- First reduction, 4:1, in three small gearboxes of a robot vacuum. One piece must serve all three.
- Datum: gearbox floor, z 0. It turns on a fixed 2 mm steel pin, between faces at z 0.8 and z 10.6.
- Driven by a brass pinion: module 0.5, 12 teeth, shift +0.35, z 0.6 to 5.6, 15 mm away.
- Drives a PA6 gear: module 0.6, shift −0.35, z 6.4 to 10.4. It has 52 teeth at 19.5 mm in two boxes and 38 teeth at 15.3 mm in the third.
- Below z 6.4 those gears have shanks of radius 5.9 and 2.25 mm respectively, which must be cleared.
- Worst load: 0.1 N m in a jam. Speed up to 2,400 rpm. Greased once.
- 300,000 a year.

The centre distances fix the teeth: 2 × 15/0.5 − 12 = 48 on the wheel, and 2 × 19.5/0.6 − 52 = 13 on the pinion. The third box gives 13 as well, so one piece fits all.

Acetal runs well on a steel pin and against both brass and PA6. Moulding makes wheel and pinion in one shot.

The pinion is shifted by +0.35, because 13 plain teeth would be undercut. In a jam it carries 0.1/0.0039 = 26 N over 4 mm, about 32 MPa with a form factor of 0.33. That is acceptable for a short stall, not for steady running.

The wheel is 3.4 mm wide and cored 1.4 mm deep, which leaves a 2 mm web. Its 12.3 mm tip radius clears the nearer shank by 0.7 mm. The 2.12 mm bore runs free, and the length from z 1 to 10.4 leaves 0.2 mm at each end. Three pin gates, evenly spaced on the web, fill the rim evenly; a single gate at the rim would leave the wheel out of round. Their scars lie in the 1.4 mm recess, clear of the gearbox floor.

The model, in CadQuery:

```python
"""First gear."""

from math import acos, cos, degrees, pi, radians, sin, tan
import cadquery as cq

BACKLASH = 0.06
FIRST_WHEEL, FIRST_PINION = (0.5, 48, -0.35), (0.6, 13, 0.35)
PIN_D = 2
CASE_DEPTH = 11.4


def polar(r, angle):
    return r * cos(radians(angle)), r * sin(radians(angle))


def teeth(gear, z0, gap_first=False):
    """An involute wheel's outline, with a tooth on +x, or a gap."""
    m, z, shift = gear
    pitch, alpha = m * z / 2, radians(20)
    base, tip, root = pitch * cos(alpha), pitch + m * (1 + shift), pitch - m * (1.25 - shift)
    middle = (base + tip) / 2

    def half(r):
        a = acos(base / r)
        return degrees((m * (pi / 2 + 2 * shift * tan(alpha)) - BACKLASH) / (2 * pitch) + tan(alpha) - alpha - tan(a) + a)

    outline = cq.Workplane("XY", origin=(0, 0, z0))
    for k in range(z):
        a = 360 / z * (k + gap_first / 2)
        start = polar(root, a - half(base))
        outline = outline.lineTo(*start) if k else outline.moveTo(*start)
        outline = (
            outline.lineTo(*polar(base, a - half(base)))
            .threePointArc(polar(middle, a - half(middle)), polar(tip, a - half(tip)))
            .lineTo(*polar(tip, a + half(tip)))
            .threePointArc(polar(middle, a + half(middle)), polar(base, a + half(base)))
            .lineTo(*polar(root, a + half(base)))
        )
    return outline.close()


# A toothed rim, cored on one side down to the web at that level.
hub = 3
rim = FIRST_WHEEL[0] * (FIRST_WHEEL[1] / 2 - 1.25 + FIRST_WHEEL[2]) - 1.6
core = (
    cq.Workplane("XZ")
    .polyline([(hub, 1), (rim, 1), (rim - 0.1, 2.4), (hub + 0.1, 2.4)])
    .close()
    .revolve(360, (0, 0, 0), (0, 1, 0))
)
wheel = teeth(FIRST_WHEEL, 1, gap_first=True).extrude(3.4).cut(core)

pinion = teeth(FIRST_PINION, 4.4).extrude(CASE_DEPTH - 1 - 4.4)
bore = cq.Workplane("XY").circle((PIN_D + 0.12) / 2).extrude(CASE_DEPTH)

result = wheel.union(pinion).cut(bore)
```
